Front half of a greased gear case. Origin on the output axis, Z forward from the housing's back; the split is at Z 11.6.

A 10 × 6 mm bush sits at Z 15.2 to 21.2 and takes 150 N. Gears run on 2 mm pins: at (-1.2, -13.7), radius 7.8, hub to Z 14.95, pin to 18.4; at (7.9, -19.8), radius 7.8, to 11.7, pin to 16.3; at (6.4, -30.7), radius 7.2, to 13.6, pin to 16.3. This last one is the worm wheel, whose toothed rim stands on to Z 17 round a hollow of radius 4.1. The output gear's radius is 10.55, up to Z 15. A worm, radius 4.1, stands at X -3.7, Z 15, above a motor face at Y -44.2. The rear half's 2.4 mm wall holds the motor by two screws, 8.5 mm each side of the worm's axis; their 5.6 mm heads reach up to Y -39.4 and forward to Z 17.8.

The housing's deck begins at Z 17, or 21.3 below Y -21. It has a 13.4 mm hole on the axis and a 5.8 mm slot at the first pin. Screws of 2.2 mm come from behind at (8.2, 12.6), (-14.7, -19) and (12.3, -41.3). The case must resist 0.75 N m. 60,000 yearly, -20 to 65 °C.

Pins and bush must keep their places under load at 65 °C, so this half is moulded in glass-filled nylon, with 1.5 mm walls. It follows the gears: Z 16.8 over the spur gears, 0.2 mm behind the deck, and Z 21 only over the worm, its wheel and the motor's screws.

The bush is pressed against a lip inside a 13.2 mm boss. The boss stands through the deck, so the chain's pull goes straight into the housing. A 5.6 mm key in the deck's slot resists the torque: 0.75 N m over 13.75 mm is 55 N. The upper cluster gear's pin ends inside this key, so it gets a long bore where there is least room.

The other pins slip into bosses that leave each gear 0.25 mm of end play. Three 1.9 mm spigots lengthen the screws' threads, and two of them also locate the rear half.

CAD program (FreeCAD, mm):

```python
"""Gear case front."""

import math
import FreeCAD as App
import Part
from FreeCAD import Vector


def tan(degrees):
    return math.tan(math.radians(degrees))


def polar(r, degrees, start=(0, 0)):
    return start[0] + r * math.cos(math.radians(degrees)), start[1] + r * math.sin(math.radians(degrees))


DEPTH = 36
DRAFT, RIB_DRAFT, PIN_DRAFT = 2, 1, 0.6
GAP = 0.2
CHAMFER = 0.3
MODULE = 0.5
SHIFT = 0.4
TIP_GAP = 0.5
WHEEL_TEETH, PINION_TEETH, CLUSTER_TEETH, OUTPUT_TEETH = 22, 14, 30, 41
WORM_M = 0.6
WORM_PD = 7
WORM_OUT = 13.5
STAGE_ANGLES = (265, 326, 262)  # from the output shaft to the upper cluster gear, on to the lower one, and on to the worm wheel
UPPER_AT = polar(MODULE * (PINION_TEETH + OUTPUT_TEETH) / 2, STAGE_ANGLES[0])
LOWER_AT = polar(MODULE * (PINION_TEETH + CLUSTER_TEETH) / 2, STAGE_ANGLES[1], UPPER_AT)
WHEEL_AT = polar(MODULE * (PINION_TEETH + CLUSTER_TEETH) / 2, STAGE_ANGLES[2], LOWER_AT)
LOWER_SEAT = 4.5
UPPER_SEAT = 7.75
CLUSTER_H = 7.2
END_PLAY = 0.25
WHEEL_PINION_H = 7.5
WHEEL_WEB = 1.6
PIN_D = 2
PIN_L = 14
PIN_SLIP = 0.12
PIN_BOSS_D = 4.8
UPPER_PIN_Z = 4.4
OUTPUT_Z = 12
OUTPUT_L = 6
BUSH_D = 10
BUSH_L = 6
BUSH_FROM = OUTPUT_L / 2 + GAP  # from the output gear's middle to the bush
SHAFT_D = 6
MOTOR_X = WHEEL_AT[0] - (WORM_M * WHEEL_TEETH + WORM_PD) / 2
MOTOR_FACE = WHEEL_AT[1] - WORM_OUT
CASE_WALL, CASE_BACK, WAIST_BACK, SPLIT, WAIST_FRONT, HOOD_FRONT = 1.5, 2.3, 5.5, 11.6, 16.8, 21
HOOD_HALF, HOOD_TOP, HOOD_KNEE, WAIST_SLANT = 13.5, -23.4, -38, 15
CASE_BOSS_D = 13.2
BOSS_LIP = 0.9
KEY_D = 5.6
KEY_FRONT = 19.6
CASE_SCREWS = [(8.2, 12.6), (-14.7, -19), (12.3, -41.3)]  # each lug stands well into the case's wall
CASE_LUG_D = 7
CASE_PILOT_D = 1.88
SPIGOT_D = 4
SPIGOT_H = 2
PINS = [(WHEEL_AT, CASE_BACK, LOWER_SEAT, WHEEL_PINION_H + WHEEL_WEB), (LOWER_AT, CASE_BACK, LOWER_SEAT, CLUSTER_H),
        (UPPER_AT, UPPER_PIN_Z, UPPER_SEAT, CLUSTER_H)]  # each pin's place and rear end, and the seat and length of its gear's hub


def tip_r(count, shift, module=MODULE):
    return module * (count / 2 + 1 + shift)


def drafted_disc(place, z, r, height, draft):
    """A round post on the level z, which narrows upwards."""
    return Part.makeCone(r, r - height * tan(draft), height, Vector(*place, z))


def hood_outline(top, inset, z):
    """The outline round the worm and the motor, up to top, with all its sides moved in by inset."""
    left, right = MOTOR_X - HOOD_HALF + inset, MOTOR_X + HOOD_HALF - inset
    foot, top = MOTOR_FACE - 2 * CASE_WALL + inset, top - inset
    knee = HOOD_KNEE - inset * tan(WAIST_SLANT / 2)
    points = [(left, foot), (right, foot), (right, top), (left + (top - knee) * tan(WAIST_SLANT), top), (left, knee), (left, foot)]
    return Part.makePolygon([Vector(x, y, z) for x, y in points])


def case_form(t, side):
    """The solid form of the gear case's front half (side 1) or rear half (-1), t under its outer surface. It runs on past the motor's face."""
    waist, hood = (WAIST_FRONT - SPLIT, HOOD_FRONT - SPLIT) if side > 0 else (SPLIT - WAIST_BACK, SPLIT - CASE_BACK)
    rooms = [((0, 0), tip_r(OUTPUT_TEETH, -SHIFT), waist), (UPPER_AT, tip_r(CLUSTER_TEETH, -SHIFT), waist),
             (LOWER_AT, tip_r(CLUSTER_TEETH, -SHIFT), waist if side > 0 else hood), (WHEEL_AT, tip_r(WHEEL_TEETH, 0, WORM_M), hood)]
    solids = []
    for top, height in ((HOOD_TOP, hood), (UPPER_AT[1] / 2, waist)):  # round the worm and the motor's screws, and on up the left side
        h = height - t
        solids.append(Part.makeLoft([hood_outline(top, t, SPLIT), hood_outline(top, t + h * tan(RIB_DRAFT), SPLIT + h)], True, True))
    for place, r, height in rooms:
        solids.append(drafted_disc(place, SPLIT, r + TIP_GAP + CASE_WALL - t, height - t, RIB_DRAFT))
    form = solids[0].multiFuse(solids[1:]).removeSplitter()
    return form if side > 0 else form.mirror(Vector(0, 0, SPLIT), Vector(0, 0, 1))


def bush_seat(side, mouth):
    """The boss round an output bush, which begins at the level mouth, and its bore: the bush is pressed against a lip."""
    r, bore, start, lip = CASE_BOSS_D / 2, BUSH_D / 2 - 0.025, abs(mouth - OUTPUT_Z), BUSH_FROM + BUSH_L
    end = lip + BOSS_LIP
    outlines = ([(0, start), (r, start), (r - 0.06, end - 0.5), (r - 0.5, end), (0, end)],
                [(0, start), (bore + CHAMFER, start), (bore, start + CHAMFER), (bore, lip), (SHAFT_D / 2 + 0.6, lip), (SHAFT_D / 2 + 0.6, end), (0, end)])
    solids = []
    for outline in outlines:
        wire = Part.makePolygon([Vector(x, 0, OUTPUT_Z + side * z) for x, z in outline + outline[:1]])
        solids.append(Part.Face(wire).revolve(Vector(0, 0, 0), Vector(0, 0, 1), 360))
    return solids


boss, bore = bush_seat(1, WAIST_FRONT - CASE_WALL)
lugs = [drafted_disc(place, SPLIT, CASE_LUG_D / 2, WAIST_FRONT - SPLIT, RIB_DRAFT) for place in CASE_SCREWS]
case = case_form(0, 1).multiFuse(lugs).removeSplitter()
case = case.cut(case_form(CASE_WALL, 1))

# its open end laps the rear half's motor wall
opening = [(MOTOR_FACE - DEPTH, SPLIT), (MOTOR_FACE + GAP, SPLIT), (MOTOR_FACE + GAP + DEPTH * tan(2 * DRAFT), SPLIT + DEPTH)]
wire = Part.makePolygon([Vector(MOTOR_X - HOOD_HALF - GAP, y, z) for y, z in opening + opening[:1]])
case = case.cut(Part.Face(wire).extrude(Vector(2 * (HOOD_HALF + GAP), 0, 0)))
case = case.fuse(boss).removeSplitter().cut(bore)

# the key stands in the deck, against the output's torque
key = Part.makeCylinder(KEY_D / 2, KEY_FRONT - WAIST_FRONT, Vector(*UPPER_AT, WAIST_FRONT))
key = key.makeChamfer(0.5, [e for e in key.Edges if e.CenterOfMass.z > KEY_FRONT - 0.01])
case = case.fuse(key).removeSplitter()

# bosses over the gears, into which the pins slip
for (x, y), foot, seat, hub in PINS:
    roof, face = (HOOD_FRONT if (x, y) == WHEEL_AT else WAIST_FRONT) - CASE_WALL, seat + hub + END_PLAY
    at = Vector(x, y, face)
    case = case.fuse(Part.makeCone(PIN_BOSS_D / 2 - 0.1, PIN_BOSS_D / 2, roof - face + 0.5, at)).removeSplitter()
    case = case.cut(Part.makeCylinder((PIN_D + PIN_SLIP) / 2, foot + PIN_L + 0.5 - face, at))
    case = case.cut(Part.makeCone((PIN_D + PIN_SLIP) / 2 + CHAMFER, (PIN_D + PIN_SLIP) / 2, CHAMFER, at))

# spigots lengthen the threads, and two of them set the halves to each other
spigots = []
for x, y in CASE_SCREWS:
    end = SPLIT - SPIGOT_H + 0.1
    spigot = Part.makeCone(SPIGOT_D / 2 - SPIGOT_H * tan(DRAFT), SPIGOT_D / 2, SPIGOT_H - 0.1, Vector(x, y, end))
    spigots.append(spigot.makeChamfer(CHAMFER, [e for e in spigot.Edges if e.CenterOfMass.z < end + 0.01]))
case = case.multiFuse(spigots).removeSplitter()
pilots = [drafted_disc(place, SPLIT - SPIGOT_H, CASE_PILOT_D / 2, WAIST_FRONT - SPLIT + SPIGOT_H, PIN_DRAFT) for place in CASE_SCREWS]
for pilot in pilots:
    case = case.cut(pilot)

result = case.removeSplitter()
Part.show(result)
```
